We need the end plate that hangs a power strip in a 19-inch rack and carries its earth connections.

Datum: the housing's end face, on its centreline at the back edge. The housing is 44 mm wide and 45 mm high there. Two 2.9 mm tapping screws enter it at ±18.7 mm, 22.5 mm up. The post's front face is 44 mm up, and its inner edge is 7 mm out from the housing. M6 rack screws sit 14.55 mm out, at 0 and ±15.875 mm across. The panel may end 23.3 mm out.

Two clinch parts go in 6.5 mm up: a standoff in a 7.1 mm hole at -14.5 mm, and an M4 nut in a 5.4 mm hole at +14.5 mm. The earth point must be marked.

A push on the unit can load this end with 150 N towards the post. Yearly need: 20,000, plus 20,000 for the opposite end without earth parts.

An angle of 1.5 mm DC01 steel does the job: a plate on the housing's end and an ear turned outwards over the post. A progressive die pierces, marks, bends and parts it. The version without earth parts comes from the same die with the two clinch holes and the mark left out.

The ear has three slots, 14 x 7 mm, so an M6 screw can sit 1.9 mm further out than nominal. They leave 23 mm of its 44 mm width. At 150 N over the 5.5 mm from plate to post edge, that section sees 825 / (23 x 1.5² / 6) = 96 MPa, below the steel's 140 MPa yield.

The inside bend radius is 1.2 mm, and the slots start 2.8 mm beyond the bend, so they keep their shape. Clearance holes of 3.4 mm take the end screws. The earth symbol is pressed 0.15 mm deep between the clinch holes. The plate is powder coated, with the earth points masked.

CAD program (CadQuery, mm):

```python
"""Earth bracket."""

import cadquery as cq

WIDTH, HEIGHT, LENGTH = 44, 45, 436
CORNER_R = 2
PORT_X, PORT_Z = 18.7, HEIGHT / 2
PANEL, RACK_PITCH = 482.6, 15.875
SHEET, BEND_R, EAR_R, EAR_TOP = 1.5, 1.2, 2.5, HEIGHT + 0.5
SLOT_L, SLOT_W, SLOT_SPAN = 14, 7, 461  # the slots take in the rack's holes, 465.1 apart
SCREW_HOLE = 3.4
EARTH_X = 14.5
EARTH_Z = 6.5
STANDOFF_D = 7.1
CLINCH_HOLE = 5.4
MARK_DEPTH, MARK_LINE, MARK_PITCH, MARK_BARS = 0.15, 0.5, 1.2, (3.5, 5, 6.5)
END_Y = LENGTH / 2


def make_far_bracket():
    """The plate's inner face is y = 0, and the ear points to -y."""
    reach = PANEL / 2 - END_Y
    bracket = (
        cq.Workplane("YZ")
        .polyline([(0, 0), (0, EAR_TOP), (-reach, EAR_TOP), (-reach, EAR_TOP - SHEET), (-SHEET, EAR_TOP - SHEET), (-SHEET, 0)])
        .close()
        .extrude(WIDTH / 2, both=True)
        .edges(cq.selectors.NearestToPointSelector((0, 0, EAR_TOP)))
        .fillet(BEND_R + SHEET)
        .edges(cq.selectors.NearestToPointSelector((0, -SHEET, EAR_TOP - SHEET)))
        .fillet(BEND_R)
        .edges("|Z and <Y")
        .fillet(EAR_R)
        .edges("|Y and <Z")
        .fillet(CORNER_R)
    )
    slots = (
        cq.Workplane("XY", origin=(0, END_Y - SLOT_SPAN / 2, EAR_TOP))
        .rarray(RACK_PITCH, 1, 3, 1)
        .slot2D(SLOT_L, SLOT_W, 90)
        .extrude(-SHEET)
    )
    screw_holes = (
        cq.Workplane("XZ")
        .pushPoints([(-PORT_X, PORT_Z), (PORT_X, PORT_Z)])
        .circle(SCREW_HOLE / 2)
        .extrude(SHEET)
    )
    return bracket.cut(slots).cut(screw_holes)


bracket = make_far_bracket()
for x, hole in ((-EARTH_X, STANDOFF_D), (EARTH_X, CLINCH_HOLE)):  # for the clinch standoff and nut
    bracket = bracket.cut(cq.Workplane("XZ").center(x, EARTH_Z).circle(hole / 2).extrude(SHEET))

# earth symbol
mark = cq.Workplane("XZ", origin=(0, -SHEET, EARTH_Z))
for k, bar in enumerate(MARK_BARS):
    bracket = bracket.cut(mark.center((k - 0.5) * MARK_PITCH, 0).rect(MARK_LINE, bar).extrude(-MARK_DEPTH))
bracket = bracket.cut(
    mark.center(1.5 * MARK_PITCH + MARK_BARS[0] / 2, 0).rect(MARK_BARS[0], MARK_LINE).extrude(-MARK_DEPTH)
)

result = bracket
```
